For the small generator that reports a motor's speed, 100,000 core sheets are needed a year; stacked, they make 10 mm. A six-pole magnet ring of 34 mm turns inside the stack, which must yield three voltages 120 electrical degrees apart. Each coil has 230 turns of 0.2 mm wire over insulation 0.8 mm thick. Around the stack is a seat of 62.2 mm bore with a rib 2.8 mm wide, which reaches in to 29.7 mm radius and sets the stack's angle. A ledge bears on the end face outside 28 mm radius.

With six poles, 40 degrees of turn are 120 electrical degrees. Nine teeth stand exactly that far apart, so each can carry its own coil and neighbouring teeth belong to different phases. That is simpler to wind than coils that span several slots.

The sheet is 0.5 mm electrical steel from a progressive die. Its 36 mm bore leaves a 1 mm gap, wide enough that a slightly loose seat does no harm. The teeth are 5 mm wide, and the slots reach out to 27.2 mm radius, which leaves the ledge a plain rim to bear on. Mouths of 2.5 mm let the wire in. The tooth tips have straight backs, so the coil and its insulation lie flat against them.

The notch for the rib is 3 mm wide and reaches in to 29.5 mm, 0.2 mm clear of the rib's end. It lies behind a tooth, so the yoke between teeth keeps its full 3.8 mm.

The part in CadQuery (millimetres):

```python
"""Tacho sheet."""

import math

import cadquery as cq

SHEET_T = 0.5
TACHO_D, TACHO_BORE, TACHO_SLOTS, TACHO_TOOTH_W, TACHO_MOUTH = 62, 36, 9, 5, 2.5
TACHO_SLOT_R = (19.8, 27.2)
TACHO_NOTCH_W = 3
TACHO_NOTCH_R = 29.5


def tacho_slots():
    half_pitch = 180 / TACHO_SLOTS
    ring = (
        cq.Workplane("XY")
        .circle(TACHO_SLOT_R[1])
        .polygon(TACHO_SLOTS, 2 * TACHO_SLOT_R[0] / math.cos(math.radians(half_pitch)))
        .extrude(SHEET_T)
        .rotate((0, 0, 0), (0, 0, 1), half_pitch)
    )
    teeth = (
        cq.Workplane("XY")
        .polarArray(TACHO_D / 2, 0, 360, TACHO_SLOTS)
        .rect(TACHO_D / 2, TACHO_TOOTH_W)
        .extrude(SHEET_T)
    )
    mouths = (
        cq.Workplane("XY")
        .polarArray(TACHO_SLOT_R[0], half_pitch, 360, TACHO_SLOTS)
        .rect(6, TACHO_MOUTH)
        .extrude(SHEET_T)
    )
    return ring.cut(teeth).union(mouths)


def tacho_notch():
    """It takes the seat's rib, which sets the stack's angle."""
    return (
        cq.Workplane("XY")
        .center(TACHO_NOTCH_R + TACHO_NOTCH_W / 2, 0)
        .rect(TACHO_NOTCH_W, TACHO_NOTCH_W)
        .extrude(SHEET_T)
        .edges("|Z")
        .fillet(0.3)
    )


result = (
    cq.Workplane("XY")
    .circle(TACHO_D / 2)
    .circle(TACHO_BORE / 2)
    .extrude(SHEET_T)
    .cut(tacho_slots())
    .cut(tacho_notch())
)
```
